This middle part of a servo case passes a 40.5×21.5 mm host opening, sheds about 6 W and carries the works. From its top joint's centre, x towards the output and z up, the cover's tongue (1.02×0.65 mm) and, at z −19, the base's groove (1.1×1.3 mm) follow a rounded 38×18.5 mm octagon with 0.8 mm O-rings, inside M2 screws at x ±17.5, y ±8; a 6 mm bore bearing stands at x 9.5, z 0.3 to 3.8, under 570 N; 2 mm bushes of 4.03 and 3.53 mm diameter end at z −1 (x −1.5) and z 4.2 (x −10.5, inside a turning 7.5 mm bore). At z −3.5 hang a 17 mm motor (x −10.2, nose 6×0.8 mm, M1.6 screws y ±5.5), whose 3.2 mm pinion meets a 15.25×1 mm wheel above the first bush, and a sensor (x 9.5, pilot 5×1 mm, 3 mm shaft, M1.6 screws y ±7.1); the board's top is at z −21.85, M1.6 screws x 5, y ±5.9; 5,000 yearly.

Heat and bearing seats both call for metal, so the part is milled from 6061-T6 bar in two set-ups and anodised.

A 3.5 mm deck separates gears from electronics. On it stands a 5.99 mm spigot that the bearing slides over by hand, drilled 3.2 mm for the sensor's shaft. The rear bush sits in a 7 mm boss, 4 mm high, which leaves 0.25 mm to the bore turning round it. A window up to 1.6 mm above the deck lets the 1 mm wheel slide under this boss and mesh with the motor pinion.

The motor bore is 17.05 mm, so heat crosses only a thin gap. A wall of about 0.9 mm parts it from the electronics bay. Six outside grooves, 0.25 mm deep, add surface.

The top groove, 1.3 mm deep, leaves the O-ring 0.65 mm under the cover's tongue; a matching tongue below does the same in the base. Two ribs end in 3.2 mm posts for the board.

CAD program (build123d, mm):

```python
"""Middle case."""

from collections import namedtuple
from math import sqrt
from build123d import *

LENGTH, WIDTH = 40, 21
BASE_H = 6.5
MIDDLE_H = 19
CORNER_R, CORNER_CHAMFER = 3.5, 1.6  # output end, motor end
GROOVES, GROOVE_W, GROOVE_DEPTH, GROOVE_PITCH, GROOVE_FIRST, GROOVE_CORNER_R = 6, 1.1, 0.25, 2.66, 2.85, 2
SCREW_X, SCREW_Y = 17.5, 8
SCREW_HOLE_D = 2.2
LEAD_IN = 0.3  # chamfer at the mouth of each seat
SEAL_LENGTH, SEAL_WIDTH, SEAL_CUT, SEAL_R = 38, 18.5, 5.7, 4  # the groove's centre line, an octagon
SEAL_GROOVE_W = 1.1
SEAL_GROOVE_DEPTH = 1.3
TONGUE_H, TONGUE_PLAY = 0.65, 0.04
Gear = namedtuple("Gear", "module teeth shift tip_d pressure_angle backlash")
FAST_BACKLASH, LOADED_BACKLASH = 0.02, 0.012
MOTOR_PINION, WHEEL_1 = Gear(0.3, 8, 0.55, 3.2, 20, FAST_BACKLASH), Gear(0.3, 50, -0.55, 15.25, 20, FAST_BACKLASH)
PINION_2, WHEEL_3 = Gear(0.4, 9, 0.35, 4.6, 25, LOADED_BACKLASH), Gear(0.4, 36, -0.35, 14.9, 25, LOADED_BACKLASH)
PINION_3, OUTPUT_WHEEL = Gear(0.5, 11, 0.4, 6.8, 25, LOADED_BACKLASH), Gear(0.5, 33, -0.4, 17.1, 25, LOADED_BACKLASH)
OUTPUT_X = 9.5
CENTRE_X = OUTPUT_X - PINION_3.module * (PINION_3.teeth + OUTPUT_WHEEL.teeth) / 2
REAR_X = CENTRE_X - PINION_2.module * (PINION_2.teeth + WHEEL_3.teeth) / 2
MOTOR_X = CENTRE_X - MOTOR_PINION.module * (MOTOR_PINION.teeth + WHEEL_1.teeth) / 2
WHEEL_1_Z = -1
WHEEL_2_Z = 0.2
HAT_BORE_H = 4.2
THRUST_H = 0.2
END_PLAY = 0.1
PINION_2_Z = WHEEL_2_Z + HAT_BORE_H - THRUST_H
Bush = namedtuple("Bush", "bore seat_d")
PIN_BUSH, JOURNAL_BUSH = Bush(2.3, 4), Bush(2, 3.5)
BUSH_L = 2
BUSH_PROUD = 0.2
Bearing = namedtuple("Bearing", "bore od width inner_land outer_land ball")
LOWER_BEARING = Bearing(6, 13, 3.5, 7.9, 11.1, 2)
LOWER_BEARING_Z = 0.3
BEARING_SLIP = 0.01
SPIGOT_D = LOWER_BEARING.bore - BEARING_SLIP
DECK_T, RECESS_D = 3.5, 15.8
OUTPUT_BOSS_D, POT_HOLE_D = 6.8, 3.2
REAR_BOSS_D, PINION_ROOM_D, WINDOW_TOP = 7, 4, 1.6
MOTOR_PLAY, DIVIDER_T, BAY_R = 0.05, 0.9, 2.6
POST_X, POST_Y, POST_D, POST_THREAD_DEPTH, POST_DRILL_DEPTH = 5, 5.9, 3.2, 4, 5  # two ribs end in the posts that carry the board
UNIT_SCREW_D = 1.6
UNIT_SCREW_PITCH = 0.35
UNIT_SCREW_HOLE_D, UNIT_SCREW_SINK_D, UNIT_SCREW_SINK_H = 1.8, 3.4, 1.8
MOTOR_D = 17
MOTOR_CAN_L = 15
MOTOR_CAP_L = 3
MOTOR_NOSE_D = 6
MOTOR_NOSE_H = 0.8
MOTOR_SCREW_Y = 5.5
POT_SCREW_Y = 7.1
POT_PILOT_D = 5
POT_PILOT_H = 1
MOTOR_END_Z, MOTOR_GAP = BASE_H + MIDDLE_H - DECK_T - MOTOR_CAN_L - MOTOR_CAP_L, 0.35  # MOTOR_END_Z and BOARD_TOP count from the base's underside; the gap between motor and board takes an insulating film and the motor's tolerance
BOARD_TOP = MOTOR_END_Z - MOTOR_GAP
CASE_SCREWS = [(sx * SCREW_X, sy * SCREW_Y) for sx in (-1, 1) for sy in (-1, 1)]
MOTOR_SCREWS = [(MOTOR_X, side * MOTOR_SCREW_Y) for side in (-1, 1)]
POT_SCREWS = [(OUTPUT_X, side * POT_SCREW_Y) for side in (-1, 1)]
GROOVE_ZS = [-GROOVE_FIRST - k * GROOVE_PITCH for k in range(GROOVES)]
POSTS = [(POST_X, side * POST_Y) for side in (-1, 1)]
RECESS_Z, REAR_BOSS_H, POST_Z = WHEEL_1_Z - BUSH_PROUD, PINION_2_Z - BUSH_PROUD, BOARD_TOP - BASE_H - MIDDLE_H
POCKET_TOP = LOWER_BEARING_Z + LOWER_BEARING.width
UP = (Align.CENTER, Align.CENTER, Align.MIN)


def case_outline():
    """The body seen from above."""
    with BuildSketch() as outline:
        Rectangle(LENGTH, WIDTH)
        fillet(outline.vertices().group_by(Axis.X)[-1], CORNER_R)
        chamfer(outline.vertices().group_by(Axis.X)[0], CORNER_CHAMFER)
    return outline.sketch


def groove_outline():
    """The floor of a cooling groove, which rounds off the motor end's chamfers."""
    with BuildSketch() as outline:
        add(case_outline())
        offset(amount=-GROOVE_DEPTH)
        fillet([v for v in outline.vertices() if v.X < 0], GROOVE_CORNER_R)
    return outline.sketch


def seal_outline(grow=0.0):
    """The octagon that passes inside the four screws; grow counts from the seal's centre line."""
    with BuildSketch() as outline:
        Rectangle(SEAL_LENGTH + 2 * grow, SEAL_WIDTH + 2 * grow)
        chamfer(outline.vertices(), SEAL_CUT + grow * (2 - sqrt(2)))
        fillet(outline.vertices(), SEAL_R + grow)
    return outline.sketch


def seal_band(width):
    with BuildSketch() as band:
        add(seal_outline(width / 2))
        add(seal_outline(-width / 2), mode=Mode.SUBTRACT)
    return band.sketch


def room_outline():
    """The inside of the tongues, and so of the cover and of the electronics bay."""
    return seal_outline(TONGUE_PLAY - SEAL_GROOVE_W / 2)


def ribbed_outline():
    """The inside of the middle case's tongue, less the two ribs."""
    with BuildSketch() as outline:
        add(room_outline())
        for x, y in POSTS:
            SlotCenterPoint((x, 2 * y), (x, y), POST_D, mode=Mode.SUBTRACT)
        fillet([v for v in outline.vertices() if abs(v.X - POST_X) < POST_D and abs(v.Y) > POST_Y + BAY_R], BAY_R)
    return outline.sketch


def bay_outline():
    """The electronics bay, parted from the motor by a thin round wall."""
    with BuildSketch() as outline:
        add(ribbed_outline())
        split(bisect_by=Plane.YZ.offset(MOTOR_X + MOTOR_D / 8))
        with Locations((MOTOR_X, 0)):
            Circle(MOTOR_D / 2 + DIVIDER_T, mode=Mode.SUBTRACT)
        fillet([v for v in outline.vertices() if v.X < CENTRE_X], BAY_R)
    return outline.sketch


def seat(x, z, d, depth, way, lead_in=LEAD_IN):
    """A round seat on the centre plane with a chamfered mouth at z, going up (way 1) or down (-1)."""
    with BuildPart() as hollow:
        with Locations(Plane((x, 0, z), z_dir=(0, 0, way))):
            Cylinder(d / 2, depth, align=UP)
            Cone(d / 2 + lead_in, d / 2, lead_in, align=UP)
    return hollow.part


with BuildPart() as middle:
    # Body with its cooling grooves
    extrude(case_outline(), MIDDLE_H, dir=(0, 0, -1))
    for z in GROOVE_ZS:
        with BuildSketch(Plane.XY.offset(z)):
            Rectangle(2 * LENGTH, 2 * WIDTH)
            add(groove_outline(), mode=Mode.SUBTRACT)
        extrude(amount=GROOVE_W / 2, both=True, mode=Mode.SUBTRACT)
    # Seal groove above, tongue below
    extrude(seal_band(SEAL_GROOVE_W), SEAL_GROOVE_DEPTH, dir=(0, 0, -1), mode=Mode.SUBTRACT)
    with BuildSketch(Plane.XY.offset(-MIDDLE_H)):
        add(seal_band(SEAL_GROOVE_W - 2 * TONGUE_PLAY))
    extrude(amount=-TONGUE_H)
    # Output boss for the lower bearing, and the rear boss over the motor pinion
    with Locations((OUTPUT_X, 0)):
        Cylinder(OUTPUT_BOSS_D / 2, LOWER_BEARING_Z, align=UP)
        Cylinder(SPIGOT_D / 2, POCKET_TOP, align=UP)
    chamfer(middle.edges().group_by(Axis.Z)[-1], LEAD_IN)
    with Locations((REAR_X, 0)):
        Cylinder(REAR_BOSS_D / 2, REAR_BOSS_H, align=UP)
    # Recess for wheel 1, and the window through which it slides in and meshes
    with Locations((CENTRE_X, 0, RECESS_Z)):
        Cylinder(RECESS_D / 2, WINDOW_TOP, align=UP, mode=Mode.SUBTRACT)
    with Locations((CENTRE_X - RECESS_D / 2, 0)):
        Box(REAR_BOSS_D, WIDTH, WINDOW_TOP, align=(Align.MIN, Align.CENTER, Align.MIN), mode=Mode.SUBTRACT)
    add(seat(CENTRE_X, RECESS_Z, PIN_BUSH.seat_d, BUSH_L - BUSH_PROUD, -1), mode=Mode.SUBTRACT)
    add(seat(REAR_X, REAR_BOSS_H, JOURNAL_BUSH.seat_d, BUSH_L - BUSH_PROUD, -1), mode=Mode.SUBTRACT)
    # Motor bore and electronics bay
    with BuildSketch(Plane.XY.offset(-DECK_T)):
        add(bay_outline())
        with Locations((MOTOR_X, 0)):
            Circle((MOTOR_D + MOTOR_PLAY) / 2)
    extrude(amount=-MIDDLE_H, mode=Mode.SUBTRACT)
    add(seat(MOTOR_X, -DECK_T, MOTOR_NOSE_D, MOTOR_NOSE_H + END_PLAY, 1), mode=Mode.SUBTRACT)
    add(seat(OUTPUT_X, -DECK_T, POT_PILOT_D, POT_PILOT_H + END_PLAY, 1), mode=Mode.SUBTRACT)
    with Locations((MOTOR_X, 0, -DECK_T)):
        Cylinder(PINION_ROOM_D / 2, DECK_T + WINDOW_TOP, align=UP, mode=Mode.SUBTRACT)
    # Posts for the board, with their M1.6 threads
    with Locations((0, 0, POST_Z)), Locations(*POSTS):
        Cylinder(POST_D / 2, -MIDDLE_H - POST_Z, align=UP)
        Cylinder(UNIT_SCREW_D / 2, POST_THREAD_DEPTH, align=UP, mode=Mode.SUBTRACT)
        Cylinder((UNIT_SCREW_D - UNIT_SCREW_PITCH) / 2, POST_DRILL_DEPTH, align=UP, mode=Mode.SUBTRACT)
    # Holes
    with Locations((OUTPUT_X, 0)):
        Hole(POT_HOLE_D / 2)
    with Locations(*CASE_SCREWS):
        Hole(SCREW_HOLE_D / 2)
    with Locations(*MOTOR_SCREWS):
        CounterBoreHole(UNIT_SCREW_HOLE_D / 2, UNIT_SCREW_SINK_D / 2, UNIT_SCREW_SINK_H, DECK_T)
    with Locations(*POT_SCREWS):
        Hole(UNIT_SCREW_D / 2, DECK_T)

result = middle.part
```
